You are designing the backbone of a powered prosthetic hand. It carries two worm-drive boxes, one on each side, and the finger pivot.

Datum: the wrist's bending axis; x toward the fingers, z toward the back of the hand, y across. The first box lies against y = 0, on the positive side. Its M3 threads are at x = ±8.5, z = 4, and its pivot is at the origin. The second box lies on your other face, with threads at x = 39.5 and 56.5, z = −5, and its pivot at (48, −9). Both pivots are 4 mm shoulder screws, entered from the side away from their box.

The fingers turn on a 4 mm screw at x = 90, z = 5; between their eyes there is room from y = 0.2 to −19.1. A link at y = −24.4 loads that screw with 900 N, 37 degrees to x.

Covers fasten to your edges by M2.5 screws: at z = 17 for x = 26 and 58, and at z = −12 for x = 21 and 31. Two a year.

Two boxes back to back suggest one flat plate between them. It is 6 mm thick: the pivot screws' heads sink 3 mm and keep 3 mm of reamed hole, and the M2.5 edge threads have 1.75 mm of metal on each side. The box screws are countersunk, so that each face stays clear.

At the knuckle the plate widens to a lug 18.9 mm long, which nearly fills the space between the finger eyes and guides the screw over its whole length. The link pushes 21.4 mm to one side of the plate's middle. Its force along x, 900 × cos 37° = 719 N, bends the plate behind the lug: 15,400 N mm on a section of 19 × 6 mm, 135 MPa. Twist, and bending in the plate's own plane, add to that.

The wide lug and the plate are milled in one piece from 7075-T6 block, from both sides, so no joint lies in the load path. A 16 × 8.5 mm window is cut through the middle.

The model, in OpenSCAD:

```openscad
// Palm plate. Its y is 1 mm less than the brief's: here the first box lies against y = -1.

$fn = 96;
eps = 0.01;

THUMB_AXIS = [48, -9];   // x, z in the hand
KNUCKLE_AXIS = [90, 5];

PITCH = 0.45;      // M2.5
CLEARANCE = 3.4;   // M3
LEAD_IN = 0.3;
DRILL_POINT = 140;

PLATE_Y = [-7, -1];
PLATE_T = PLATE_Y[1] - PLATE_Y[0];
BOX_POINTS = [for (x = [-8.5, 8.5]) [x, 4]];
KNUCKLE_R = 4.2;
LUG_Y = [-19.9, PLATE_Y[1]];
PLATE_BACK = 17;
PLATE_FRONT = -12;
SHELL_Y = (PLATE_Y[0] + PLATE_Y[1]) / 2;
BACK_SCREWS_X = [26, 58];
FRONT_SCREWS_X = [21, 31];

function unit(v) = v / norm(v);

function corner_arc(before, p, after, r) =
    let (
        a = unit(p - before),
        b = unit(after - p),
        start = atan2(a.y, a.x) - 90,
        turn = acos(a * b),
        centre = p + r / cos(turn / 2) * unit(b - a),
        n = ceil(turn / 360 * $fn)
    )
    [for (i = [0 : n]) centre + r * [cos(start + turn * i / n), sin(start + turn * i / n)]];

// Draws with (x, z) coordinates; it extrudes toward -Y.
module across_y(y, h) {
    translate([0, y, 0]) rotate([90, 0, 0]) linear_extrude(h) children();
}

// A closed counterclockwise outline; a third number rounds its corner.
module outline(corners) {
    n = len(corners);
    xy = [for (c = corners) [c[0], c[1]]];
    polygon([
        for (i = [0 : n - 1])
            each len(corners[i]) > 2
                ? corner_arc(xy[(i + n - 1) % n], xy[i], xy[(i + 1) % n], corners[i][2])
                : [xy[i]]
    ]);
}

module panel(u0, u1, v0, v1, radius) {
    translate([u0 + radius, v0 + radius])
        offset(r = radius)
            square([u1 - u0 - 2 * radius, v1 - v0 - 2 * radius]);
}

// Two circles of one radius, joined by their two tangents.
module lever(from, to, r) {
    hull() {
        translate(from) circle(r);
        translate(to) circle(r);
    }
}

// Holes start at z = 0 and go up.
module thru(d, depth) {
    translate([0, 0, -eps]) cylinder(d = d, h = depth + 2 * eps);
}

module ream(d, depth) {
    thru(d, depth);
    translate([0, 0, -eps])
        cylinder(r1 = d / 2 + LEAD_IN + eps, r2 = d / 2, h = LEAD_IN + eps);
}

module countersunk(thread, depth) {
    r = 1.12 * thread;
    translate([0, 0, -eps]) cylinder(r1 = r + eps, r2 = 0, h = r + eps);
    thru(CLEARANCE, depth);
}

module blind(d, depth) {
    core = (d - PITCH) / 2;
    pilot_depth = depth + 1.6 * PITCH;   // How deep the tap drill goes in a blind thread.
    translate([0, 0, -eps]) cylinder(d = d, h = depth + eps);
    rotate_extrude()
        polygon([
            [0, 0], [core, 0], [core, pilot_depth],
            [0, pilot_depth + core / tan(DRILL_POINT / 2)]
        ]);
}

module hand_pivot() {
    floor_depth = SHELL_Y - PLATE_Y[0];
    translate([0, 0, -eps]) cylinder(d = 7, h = floor_depth + eps);
    translate([0, 0, floor_depth]) ream(4, PLATE_T - floor_depth);
}

module box_holes() {
    for (p = BOX_POINTS)
        translate([p.x, -p.y, 0]) countersunk(3, PLATE_T);
    hand_pivot();
}

module palm_plate_holes() {
    translate([0, PLATE_Y[0], 0])
        rotate([-90, 0, 0]) box_holes();
    translate([THUMB_AXIS[0], PLATE_Y[1], THUMB_AXIS[1]])
        rotate([90, 0, 0]) mirror([0, 1, 0]) box_holes();

    translate([KNUCKLE_AXIS[0], LUG_Y[0], KNUCKLE_AXIS[1]])
        rotate([-90, 0, 0]) ream(4, LUG_Y[1] - LUG_Y[0]);

    for (x = BACK_SCREWS_X)
        translate([x, SHELL_Y, PLATE_BACK]) rotate([180, 0, 0]) blind(2.5, 6);
    for (x = FRONT_SCREWS_X)
        translate([x, SHELL_Y, PLATE_FRONT]) blind(2.5, 6);
}

difference() {
    union() {
        across_y(PLATE_Y[1], PLATE_T)
            outline([
                [-13, PLATE_BACK, 4],
                [-13, -1, 4],
                [14, PLATE_FRONT, 10],
                [37, PLATE_FRONT],
                [THUMB_AXIS[0], -15.5, 8],
                [63, -8, 6],
                [76, KNUCKLE_AXIS[1] - KNUCKLE_R],
                [76, KNUCKLE_AXIS[1] + KNUCKLE_R],
                [64, PLATE_BACK, 6]
            ]);
        across_y(LUG_Y[1], LUG_Y[1] - LUG_Y[0])
            lever([72, KNUCKLE_AXIS[1]], KNUCKLE_AXIS, KNUCKLE_R);
    }
    across_y(PLATE_Y[1] + eps, PLATE_T + 2 * eps)
        panel(18, 34, -1.5, 7, 4);
    palm_plate_holes();
}
```
